- This stub shaft stands out of the side of a robot's upper arm. It carries one elbow bearing and, farther out, a levelling link on two more.
- Datum: the seat on the arm's hub, 52 mm across; distances run outward.
- In the hub: a 40 H7 bore 12 deep, with a 0.8 mm chamfer at its mouth, then an M27 × 2 thread 32 long.
- The elbow's shaft seal, 50 × 62 × 7, lies from 6 to 13 mm; its lip runs on the shaft.
- Clamped in one stack from 14 to 139 mm: three taper bearing cones (bore 40, edges 0.8 mm), two seal rings and a spacer. A KM8 lock nut (M40 × 1.5, 9 high) follows.
- All of these are pushed on from outside, and the cones must slide while they are set.
- A cap closes the link's hub at 166 mm.
- Bending at the seat: 1,320 N m in work, 2,400 in a brake stop.
- 500 a year.

Bending governs. At the 40 mm seat, 1,320 N m gives 32M/πd³ = 210 MPa, and a brake stop 380. That asks for 42CrMo4, quenched and tempered, turned, then ground on its seats.

A 50 mm collar, 14 long, bears on the hub and stops the first cone. Its face stays closed up to about 10.5 mm times the clamping force. 100 kN would let it open at 1,050 N m; 130 kN holds to 1,370. That force puts 290 MPa in the 24 mm thread relief and takes about 630 N m to tighten, so the outer end is a 30 mm hexagon. Its corners pass through nut and cones. In a brake stop the joint still opens briefly on one side.

The shoulders have 0.8 mm fillets, the most that the cones' edges allow, and the thread reliefs 1 mm. The seat is 39.98 mm, so the cones slide. The collar's rim is plunge-ground too, without spiral marks, for the seal's lip. The shaft ends at 161 mm, 5 short of the cap.

A KM8 nut relies on a tab washer, which would need a keyway in the shaft; without them only friction would hold it. So its thread is set in medium-strength threadlocker. Both threads are cleaned of grease once the cones are on, and the nut is tightened before the threadlocker cures.

The part in build123d (millimetres):

```python
"""Triangle shaft."""

import math
from collections import namedtuple
from build123d import *

AFT = (1, 0, 0)


def corners(points):
    """Each corner (u, v[, size]) as the points that it is cut to: a size above 0 rounds it, one below 0 chamfers it."""
    out = []
    for before, here, after in zip(points[-1:] + points[:-1], points, points[1:] + points[:1]):
        p, size = Vector(*here[:2]), here[2] if len(here) > 2 else 0
        a, b = (Vector(*before[:2]) - p).normalized(), (Vector(*after[:2]) - p).normalized()
        half = math.radians(a.get_angle(b)) / 2
        if size > 0:
            leg = size / math.tan(half)
            out.append([p + a * leg, p + (a + b).normalized() * (size / math.sin(half) - size), p + b * leg])
        else:
            out.append([p - a * size, p - b * size] if size else [p])
    return out


def outline(points):
    cut, edges = corners(list(points)), []
    for here, after in zip(cut, cut[1:] + cut[:1]):
        if len(here) > 1:
            edges.append(Edge.make_three_point_arc(*here) if len(here) == 3 else Edge.make_line(*here))
        if (after[0] - here[-1]).length > 1e-6:
            edges.append(Edge.make_line(here[-1], after[0]))
    return Wire(edges)


def sketch(points, plane=Plane.XY):
    area = sum(a[0] * b[1] - a[1] * b[0] for a, b in zip(points, [*points[1:], points[0]]))
    return plane * Face(outline(points if area > 0 else points[::-1]))


def oblong(u0, u1, v0, v1, r=0):
    return [(u0, v0, r), (u1, v0, r), (u1, v1, r), (u0, v1, r)]


def prism(points, height, draft=0, edge=0):
    face = sketch(points)
    solid = Solid.extrude_taper(face, (0, 0, height), draft) if draft else Solid.extrude(face, (0, 0, height))
    rim = solid.faces().sort_by(Axis.Z)[-1].edges()
    return solid.fillet(edge, rim) if edge > 0 else solid.chamfer(-edge, None, rim) if edge else solid


def pad(points, z0, z1, draft=0, edge=0):
    """A plan outline (x, y) raised from z0 to z1, narrowing by its draft, with its far edge rounded (chamfered, if the size is negative)."""
    way = 1 if z1 > z0 else -1
    return Plane((0, 0, z0), AFT, (0, 0, way)) * prism([(p[0], way * p[1], *p[2:]) for p in points], abs(z1 - z0), draft, edge)


def cut(*solids):
    add(list(solids), mode=Mode.SUBTRACT)


TAPER_BORE = 40
TAPER_WIDE = 19
CONE_EDGE = 0.8
ELBOW_BEARING_Y = 92
PIVOT_LAND = 50
UPPER_HUB_Y = 79
STUB_SINK = 1
STUB_PILOT = 12
STUB_THREAD = 29
STUB_M = 27
TRIANGLE_Y = 198
NUT_HIGH = 9  # a KM8, locked by medium-strength threadlocker
TRIANGLE_NUT_Y = TRIANGLE_Y + TAPER_WIDE
Stub = namedtuple("Stub", "collar nut head hexagon fillet cove", defaults=[0, 0])  # from the collar's seat: its end and the nut's place; length and kind of the driving end; radii in the shoulders and in the thread reliefs
ELBOW_SEAT_Y = UPPER_HUB_Y - STUB_SINK
TRIANGLE_STUB = Stub(ELBOW_BEARING_Y - ELBOW_SEAT_Y, TRIANGLE_NUT_Y - ELBOW_SEAT_Y, 12, True, CONE_EDGE, 1)
STUB_FLATS, STUB_HEXAGON, STUB_SEAT = 27, 30, TAPER_BORE - 0.02  # the cones slide on the ground seat while their preload is set


def stub_profile(stub):
    r, seat, land, m, root, end = TAPER_BORE / 2, STUB_SEAT / 2, PIVOT_LAND / 2, STUB_M / 2, -STUB_PILOT - STUB_THREAD, stub.nut + NUT_HIGH + 1
    return [(0, root), (m, root, -1.5), (m, -STUB_PILOT - 3), (m - 1.5, -STUB_PILOT - 3, stub.cove), (m - 1.5, 1 - STUB_PILOT, stub.cove), (seat, 1 - STUB_PILOT, -0.8), (seat, 0, stub.fillet),
            (land, 0, -0.5), (land, stub.collar, -0.5), (seat, stub.collar, stub.fillet), (seat, stub.nut - 4), (r - 1.2, stub.nut - 4, stub.cove), (r - 1.2, stub.nut - 1, stub.cove),
            (r, stub.nut - 1), (r, end, -1), (18, end, stub.fillet), (18, end + stub.head, -1), (0, end + stub.head)]


stub = TRIANGLE_STUB

end = stub.nut + NUT_HIGH + 1
flat = pad(oblong((STUB_HEXAGON if stub.hexagon else STUB_FLATS) / 2, 22, -22, 22), end + 0.5, end + stub.head)
with BuildPart() as shaft:
    revolve(sketch(stub_profile(stub), Plane.XZ), Axis.Z)
    cut(*(Rot(0, 0, a) * flat for a in range(0, 360, 60 if stub.hexagon else 180)))

result = shaft.part
```
